This housing closes a servo motor's stator, guides the rear bearing and carries encoder and cover. Heights are from the stator's rear face.

- Stator: 60 across; M3 cap screws at (±17.5, ±26.5), heads below the cover; 2.5 mm dowels at (27.2, 12.5), (−27.2, −12.5)
- Coil ends: 53.6 across, 9.1 high; board tongue 6.6 wide at x = −3.4 leaves toward +y, height 5.8 to 7.4
- Bearing 22 × 7 from 9.5, sliding; spring retainer, 34 across, at 20.5, M2.5 at radius 13.8, 30°, 150° and 270°
- Encoder carrier: bore 47, seat at 25, M2.5 at radius 21, 90°, 210° and 330°
- Cover: face at 11, bore 56, 5.5 deep, O-ring 53 × 1.5, M2.5 at (±27.4, ±17.8)
- Cable hood: seats at y = 32, M2.5 at x = ±13, height 3.1; M3 earth screw between them
- 66 N across the bearing, 105 N spring
- 105 °C; 5,000 a year

So many faces at different heights suit a casting, and 5,000 a year pay for a die. I draft the outside both ways from a parting line at 3.7 mm, so the die simply opens and shuts, without slides.

Everything that must share the axis is turned from the rear: the 22 mm bearing bore, the 55.92 mm spigot for the cover and the 46.96 mm pilot for the encoder. The O-ring's groove is 53.6 mm across, which squeezes the 1.5 mm cord to 1.2 in the cover's bore.

Three pillars, ribbed to the bearing boss, lift the encoder seat to 25 mm, clear of the retainer. Four corner notches seat the M3 heads at 4.7 mm; with a spring washer they end at 8.4, below the cover. A notch 8 mm deep lets the board's tongue out with about 0.5 mm each side. Pads on that flat, cut to y = 32, give the hood and the earth lug hard metal seats.

CAD program (build123d, mm):

```python
"""Rear bell."""

from math import cos, radians, sin, tan
from build123d import *

BODY = 60
BODY_FLAT = 41
LOBE_R = 3
RELIEF_R = 5
TIE_X, TIE_Y = 17.5, 26.5
TIE_HOLE = 3.4
DOWEL_D = 2.5
DOWEL_IN = 4.5
DOWEL_X, DOWEL_Y, DOWEL_REAMER = 27.2, 12.5, 2.48
STOCK = 0.5  # left on castings where they are machined
DRAFT = 1
CORE_DRAFT = 2
COIL_ROOM_D = 55  # hollow round the coil ends
EDGE_R = 1
TONGUE_X = -3.4
REAR_L, REAR_PARTING, REAR_DRAFT = 11, 3.7, 0.7
TIE_SEAT, TIE_NOTCH_R = 4.7, 3.1
REAR_ROOM_DEPTH, REAR_FLOOR = 9.9, 12
SPIGOT_D, SPIGOT_ID, SPIGOT_END = 55.92, 49.6, 16
ORING_GROOVE_D, ORING_GROOVE_W, ORING_GROOVE_AT = 53.6, 2.1, 12.4
REAR_BEARING = (8, 22, 7, 12.5, 3.97)  # 608
REAR_BOSS_D, REAR_BOSS_FROM, REAR_BOSS_END, REAR_RIB, REAR_RIB_END = 27, 8.9, 20.5, 2, 18
RETAINER_D = 34
RETAINER_SCREW_R = 13.8
PILLAR_R, PILLAR_W, PILLAR_END, PILLAR_PILOT_D, PILLAR_PILOT_L = 21, 5.6, 25, 46.96, 2.5
PILLAR_ANGLE, POST_ANGLE = 90, 30
LEAD_NOTCH_W, LEAD_NOTCH_DEPTH = 7.6, 8  # for the connection board's tongue
EARTH_X = 3.9
EARTH_Z = 3.4
EARTH_PAD_W = 5.8
EARTH_PAD_L = 6.8
HOOD_PAD_W, HOOD_PAD_FROM, HOOD_PAD_TO, PAD_STOCK = 5, 0.6, 10.6, 0.3  # the power hood's ears seat on these pads
COVER_SCREW_X, COVER_SCREW_Y = 27.4, 17.8
POWER_HOOD, FEEDBACK_HOOD = (33, 28, 26), (30, 24, 23)  # width, length, pitch of the screws
POWER_HOOD_Z = 3.1
POWER_THREAD_L = 4.7
GASKET_T = 3
SQUEEZE = 0.5
HOOD_LIFT = GASKET_T - 2 * SQUEEZE
UP = (Align.CENTER, Align.CENTER, Align.MIN)
DOWN = (Align.CENTER, Align.CENTER, Align.MAX)


def slope(angle):
    return tan(radians(angle))


def corners(x, y):
    return [(x, y), (-x, y), (-x, -y), (x, -y)]


def circle_of(radius, count, start=0):
    return [(radius * cos(radians(start + k * 360 / count)), radius * sin(radians(start + k * 360 / count))) for k in range(count)]


TIES = corners(TIE_X, TIE_Y)
DOWELS = corners(DOWEL_X, DOWEL_Y)[::2]
COVER_SCREWS = corners(COVER_SCREW_X, COVER_SCREW_Y)
RETAINER_SCREWS = circle_of(RETAINER_SCREW_R, 3, POST_ANGLE)
PILLARS = circle_of(PILLAR_R, 3, PILLAR_ANGLE)
POWER_SCREWS, FEEDBACK_SCREWS = (corners(pitch / 2, 0)[:2] for _, _, pitch in (POWER_HOOD, FEEDBACK_HOOD))
POWER_SEAT = Plane((0, BODY / 2, POWER_HOOD_Z), x_dir=(-1, 0, 0), z_dir=(0, 1, 0))


def section(*points):
    """Half a section through the axis, from (radius, height) points; a third size rounds that corner."""
    with BuildSketch(Plane.XZ) as half:
        Polygon(*[p[:2] for p in points], align=None)
        for r, z, rounding in (p for p in points if len(p) > 2):
            fillet(half.vertices().sort_by_distance((r, z))[0], rounding)
    return half.sketch


def body_outline(inset=0):
    """A square with its four corners relieved."""
    across, flat = BODY - 2 * inset, BODY_FLAT - 2 * inset
    with BuildSketch() as outline:
        Rectangle(across, flat)
        Rectangle(flat, across)
        fillet([v for v in outline.vertices() if max(abs(v.X), abs(v.Y)) < BODY_FLAT / 2 + 1], RELIEF_R + inset)
        fillet([v for v in outline.vertices() if abs(abs(v.X) + abs(v.Y) - (across + flat) / 2) < 1e-6], LOBE_R - inset)
    return outline.sketch


TAP_DRILL = {2: 1.6, 2.5: 2.05, 3: 2.5}
PITCH = {2: 0.4, 2.5: 0.45, 3: 0.5}


def drilled_depth(d, thread):
    return thread + 3 * PITCH[d]


def tapped_hole(d, thread):
    """The room of a blind tapped hole, from z = 0 down."""
    core, floor = TAP_DRILL[d] / 2, drilled_depth(d, thread)
    with BuildPart() as room:
        revolve(section((0, 0), (d / 2, 0), (d / 2, -thread), (core, -thread), (core, -floor), (0, -floor - core * slope(20))), Axis.Z)
    return room.part


def dowel_hole():
    """The room of a reamed dowel hole with its lead-in, from z = 0 down."""
    r, pilot, floor = DOWEL_REAMER / 2, DOWEL_D / 2 - 0.05, DOWEL_IN + 1
    with BuildPart() as room:
        revolve(section((0, 0), (r + 0.2, 0), (r, -0.2), (r, -DOWEL_IN - 0.3), (pilot, -DOWEL_IN - 0.3), (pilot, -floor), (0, -floor - pilot * slope(20))), Axis.Z)
    return room.part


def rear_bell_casting():
    room_r, lean, parting = COIL_ROOM_D / 2, slope(CORE_DRAFT), Plane.XY.offset(REAR_PARTING)
    boss_end, spigot_end = REAR_BOSS_END + STOCK, SPIGOT_END + STOCK
    with BuildPart() as bell:
        # Outside, drafted both ways from the parting line
        loft([Plane.XY.offset(z) * body_outline(abs(z - REAR_PARTING) * slope(REAR_DRAFT)) for z in (-STOCK, REAR_PARTING, REAR_L + STOCK)], ruled=True)
        # Pads for the earth lug and for the hood's ears
        for places, width, start, end in (([EARTH_X], EARTH_PAD_W, -STOCK, EARTH_PAD_L), ([x for x, _ in POWER_SCREWS], HOOD_PAD_W, HOOD_PAD_FROM, HOOD_PAD_TO)):
            with BuildSketch(parting, mode=Mode.PRIVATE) as pads:
                with Locations(*[(x, BODY / 2) for x in places]):
                    Rectangle(width, 2 * (HOOD_LIFT + PAD_STOCK))
            extrude(pads.sketch, amount=end - REAR_PARTING, taper=CORE_DRAFT)
            extrude(pads.sketch, amount=start - REAR_PARTING, taper=CORE_DRAFT)
        # Notches for the heads of the tie screws
        with BuildSketch(Plane.XY.offset(TIE_SEAT)):
            with Locations(*corners(TIE_X - TIE_NOTCH_R + 6, TIE_Y - TIE_NOTCH_R + 6)):
                RectangleRounded(12, 12, TIE_NOTCH_R)
        extrude(amount=REAR_L, taper=-DRAFT, mode=Mode.SUBTRACT)
        # Floor, spigot and bearing boss
        spigot_r, inner_r, boss_r = SPIGOT_D / 2 + 0.3, SPIGOT_ID / 2, REAR_BOSS_D / 2
        revolve(section((0, REAR_L), (spigot_r + 0.12, REAR_L), (spigot_r, spigot_end), (inner_r, spigot_end), (inner_r - 0.25, REAR_FLOOR, EDGE_R),
                        (boss_r + 0.35, REAR_FLOOR, EDGE_R), (boss_r, boss_end), (0, boss_end)), Axis.Z)
        # Bosses for the retainer, pillars for the encoder, and their ribs
        with BuildSketch(Plane.XY.offset(REAR_L)):
            with Locations(*RETAINER_SCREWS):
                Circle(PILLAR_W / 2 + 0.3)
        extrude(amount=boss_end - REAR_L, taper=CORE_DRAFT)
        with BuildSketch(Plane.XY.offset(REAR_L)):
            with PolarLocations(PILLAR_R + 1.2, 3, PILLAR_ANGLE):
                SlotCenterToCenter(2.4, PILLAR_W + 0.7)
        extrude(amount=PILLAR_END + STOCK - REAR_L, taper=1.5)
        with BuildSketch(Plane.XY.offset(REAR_L)):
            with PolarLocations((boss_r + PILLAR_R - 1) / 2, 3, PILLAR_ANGLE):
                Rectangle(PILLAR_R - boss_r + 1, REAR_RIB + 0.5)
        extrude(amount=REAR_RIB_END - REAR_L, taper=CORE_DRAFT)
        # Room for the coil ends, cored bore, and the notch for the tongue
        seat_r = REAR_BEARING[1] / 2 - 0.3
        revolve(section((0, -STOCK), (room_r + 0.1, -STOCK), (room_r - 0.25, REAR_ROOM_DEPTH, 0.8), (seat_r, REAR_ROOM_DEPTH),
                        (seat_r - (boss_end - REAR_ROOM_DEPTH) * lean, boss_end), (0, boss_end)), Axis.Z, mode=Mode.SUBTRACT)
        revolve(section((seat_r + 0.1, REAR_BOSS_FROM), (boss_r - 0.7, REAR_BOSS_FROM), (boss_r + 0.3, REAR_ROOM_DEPTH), (seat_r, REAR_ROOM_DEPTH)), Axis.Z)
        with BuildSketch(Plane.XZ.offset(-room_r + 2)) as notch:
            with Locations((TONGUE_X, -1)):
                Trapezoid(LEAD_NOTCH_W + 0.6, LEAD_NOTCH_DEPTH + 1, 90 - CORE_DRAFT, align=(Align.CENTER, Align.MIN))
            fillet(notch.vertices().group_by(Axis.Y)[-1], 0.8)
        extrude(amount=-8, mode=Mode.SUBTRACT)
    return bell.part


def rear_face_profile():
    """The encoder's pilot, the cover's spigot and its face, from the pillars' tops down."""
    pilot, spigot, step = PILLAR_PILOT_D / 2, SPIGOT_D / 2, PILLAR_END - PILLAR_PILOT_L
    return [(pilot - 0.3, PILLAR_END), (pilot, PILLAR_END - 0.3), (pilot, step), (spigot - 0.6, step), (spigot - 0.6, SPIGOT_END),
            (spigot, SPIGOT_END - 0.6), (spigot, REAR_L), (BODY * 0.62, REAR_L)]


def rear_bore_profile():
    """The retainer's seat and the rear bearing's bore, from the pillars' tops down."""
    clear, seat = RETAINER_D / 2 + 0.6, REAR_BEARING[1] / 2
    return [(clear, PILLAR_END), (clear, REAR_BOSS_END), (seat + 0.3, REAR_BOSS_END), (seat, REAR_BOSS_END - 0.3), (seat, REAR_BOSS_FROM - 1)]


COVER_THREAD_L = 7
RETAINER_THREAD_L = 5.5
PILLAR_THREAD_L = 6
EARTH_SEAT = Plane((EARTH_X, BODY / 2 + HOOD_LIFT, EARTH_Z), x_dir=(-1, 0, 0), z_dir=(0, 1, 0))

face, bore, seat = rear_face_profile(), rear_bore_profile(), REAR_BEARING[1] / 2
with BuildPart() as bell:
    add(rear_bell_casting())
    revolve(section((0, PILLAR_END + 2), (0, bore[-1][1]), *bore[::-1], *face, (face[-1][0], PILLAR_END + 2)), Axis.Z, mode=Mode.SUBTRACT)
    revolve(section((ORING_GROOVE_D / 2, ORING_GROOVE_AT), (BODY / 2, ORING_GROOVE_AT), (BODY / 2, ORING_GROOVE_AT + ORING_GROOVE_W),
                    (ORING_GROOVE_D / 2, ORING_GROOVE_AT + ORING_GROOVE_W)), Axis.Z, mode=Mode.SUBTRACT)
    split(bisect_by=Plane.XY)
    with Locations((0, 0, REAR_BOSS_FROM)):
        Cone(seat + 0.6, seat, 0.6, align=UP, mode=Mode.SUBTRACT)
    with Locations(*TIES):
        Cylinder(TIE_HOLE / 2, TIE_SEAT, align=UP, mode=Mode.SUBTRACT)
    with Locations(*DOWELS):
        add(dowel_hole(), rotation=(180, 0, 0), mode=Mode.SUBTRACT)
    for places, z, thread in ((COVER_SCREWS, REAR_L, COVER_THREAD_L), (RETAINER_SCREWS, REAR_BOSS_END, RETAINER_THREAD_L), (PILLARS, PILLAR_END, PILLAR_THREAD_L)):
        with Locations(*[(x, y, z) for x, y in places]):
            add(tapped_hole(2.5, thread), mode=Mode.SUBTRACT)
    split(bisect_by=EARTH_SEAT, keep=Keep.BOTTOM)
    with Locations(POWER_SEAT.offset(HOOD_LIFT)), Locations(*POWER_SCREWS):
        add(tapped_hole(2.5, POWER_THREAD_L), mode=Mode.SUBTRACT)
    with Locations(EARTH_SEAT):
        Cylinder(3 / 2, 7, align=DOWN, mode=Mode.SUBTRACT)  # M3

result = bell.part
```
